- Hides the drive that twists a humanoid robot's right upper arm. 20 a year.
- Datum: shoulder centre; x inward to the robot's left, y rearward, z up.
- Drive: 66 mm across on the z axis, from z = −105 up to −49.
- Roll link: its 66 mm ring holds the drive from below. It has two M3 threads in its rim at z = −108, each pointing 30° forward of sideways. Its leg rises behind the drive, back to y = 47.
- Shoulder bracket: the sleeve swings with the arm about the y axis, past a bracket whose corner has a radius of 47 mm about that axis.
- Upper arm covers begin at z = −119 and turn ±90° under the sleeve.
- It goes on from below before the arm is fitted.
- Load: knocks only.

Drive and leg together are deeper than they are wide, so the sleeve is an oval tube that bulges to the rear, about 84 by 94 mm at its foot. It is one piece, since it can go on from below before the arm does, and a seam would only show. Printed PA12 with a 2.5 mm wall is enough for knocks.

At its top a cylinder of 50 mm radius about the y axis is scooped out. The bracket's corner sweeps at 47 mm, so 3 mm remain through the whole swing. The sides still rise past the drive and hide it.

The foot ends at z = −118, 1 mm above the turning arm covers.

Two sunk posts inside reach in to the ring's rim, and short M3 screws hold the sleeve from both sides. Their heads sit deep in the posts, but the openings can be seen from the front quarter; the ring's threads leave no better place.

CAD program (CadQuery, mm):

```python
"""Right shoulder sleeve."""

import math
import cadquery as cq

WALL = 2.5  # printed covers
SLEEVE_ROWS = [(-118, -46, 38, -40, 54, 2.5), (-90, -45, 38, -39, 53, 2.6), (-60, -42, 38, -38, 52, 2.6), (-25, -39, 37, -37, 51, 2.7)]
SLEEVE_MID = 6
SLEEVE_SECTIONS = 5
RING_D = 66
RING = 6
GAP = 1  # between a ring and the disc that turns on it
ARM_TWIST_SEAT = -105
POST_D = 9.5
POST_FLOOR = 2.5
HEAD_ROOM = 6.4
M3_CLEAR = 3.4
FRONT, REAR = -1, 1
FAR = 200  # beyond any cover


def spread(rows, count):
    """Rows at even steps, on curves that pass through the given ones and never overshoot them."""
    steps = [math.hypot(b[0] - a[0], max(abs(v - u) for u, v in zip(a[1:5], b[1:5]))) for a, b in zip(rows, rows[1:])]
    rates = [[(v - u) / h for u, v in zip(a, b)] for a, b, h in zip(rows, rows[1:], steps)]
    slopes = [rates[0], *([2 * p * q / (p + q) if p * q > 0 else 0 for p, q in zip(a, b)] for a, b in zip(rates, rates[1:])), rates[-1]]
    out = []
    for i in range(count):
        s, k = i * sum(steps) / (count - 1), 0
        while k < len(steps) - 1 and s > steps[k]:
            s, k = s - steps[k], k + 1
        t, h = s / steps[k], steps[k]
        out.append([(1 + 2 * t) * (1 - t) ** 2 * a + t * (1 - t) ** 2 * h * p + t * t * (3 - 2 * t) * b + t * t * (t - 1) * h * q
                    for a, b, p, q in zip(rows[k], rows[k + 1], slopes[k], slopes[k + 1])])
    return out


def point(row, turn, side):
    z, x0, x1, y0, y1, n = row
    c, s = math.cos(turn), math.sin(turn)
    r = (abs(c) ** n + abs(s) ** n) ** (-1 / n)
    y = y0 if side == FRONT else y1
    return cq.Vector((x0 + x1) / 2 + (x1 - x0) / 2 * r * c, SLEEVE_MID + (y - SLEEVE_MID) * r * s, z)


def curve(rows, i, depth, side):
    """Half of section i, depth under the skin."""
    last = len(rows) - 1
    row, before, after = rows[i], rows[max(i - 1, 0)], rows[min(i + 1, last)]
    points = []
    for t in [math.radians(a) for a in range(0, 181, 18)]:
        round_it = point(row, t + 0.02, side) - point(row, t - 0.02, side) if 0 < t < 3.14 else cq.Vector(0, side * math.cos(t), 0)
        normal = round_it.cross(point(after, t, side) - point(before, t, side)).normalized() * side
        points.append(point(row, t, side) - normal * depth)
    if i in (0, last):
        level = row[0] + (1 if i else -1) * depth / 2
        points = [cq.Vector(p.x, p.y, level) for p in points]
    for k in (0, -1):
        points[k] = cq.Vector(points[k].x, SLEEVE_MID, points[k].z)
    ways = [cq.Vector(0, side * way * (points[k] - points[j]).Length, 0) for way, k, j in ((1, 0, 1), (-1, -1, -2))]
    return cq.Edge.makeSpline(points, tangents=ways, parameters=list(range(11)), scale=False)


def body(depth=0):
    """The smooth body through the rows, depth under the skin. Deeper ones run further past the open ends."""
    rows = spread(SLEEVE_ROWS, SLEEVE_SECTIONS)
    wires = [cq.Wire.assembleEdges([curve(rows, i, depth, side) for side in (FRONT, REAR)]) for i in range(len(rows))]
    return cq.Workplane(obj=cq.Solid.makeLoft(wires))


def sleeve_places(seat):
    """The two screws that hold a sleeve to the rim of a ring, between the drive's bolts."""
    places = []
    for turn in (-30, 210):
        c, s = math.cos(math.radians(turn)), math.sin(math.radians(turn))
        origin = (RING_D / 2 * c, RING_D / 2 * s, seat - RING / 2)
        places.append(cq.Plane(origin=origin, xDir=(0, 0, 1), normal=(c, s, 0)))
    return places


def make_left_shoulder_sleeve():
    """A tube round a twist drive, screwed to the rim of its ring from both sides."""
    places = sleeve_places(ARM_TWIST_SEAT)

    cavity = body(WALL)
    for place in places:
        cavity = cavity.cut(cq.Workplane(place).circle(POST_D / 2).extrude(FAR))
    cover = body().cut(cavity)

    for place in places:
        cover = cover.cut(cq.Workplane(place).workplane(offset=POST_FLOOR).circle(HEAD_ROOM / 2).extrude(FAR))
        cover = cover.cut(cq.Workplane(place).workplane(offset=-1).circle(M3_CLEAR / 2).extrude(POST_FLOOR + 1))

    top = cq.Workplane("XZ").circle(100 / 2).extrude(FAR, both=True)
    disc_room = cq.Workplane("XY", origin=(0, 0, ARM_TWIST_SEAT - RING - GAP / 2)).circle((RING_D + 3) / 2).extrude(-FAR)
    return cover.cut(top).cut(disc_room)


piece = make_left_shoulder_sleeve()

result = piece.mirror("YZ")
```
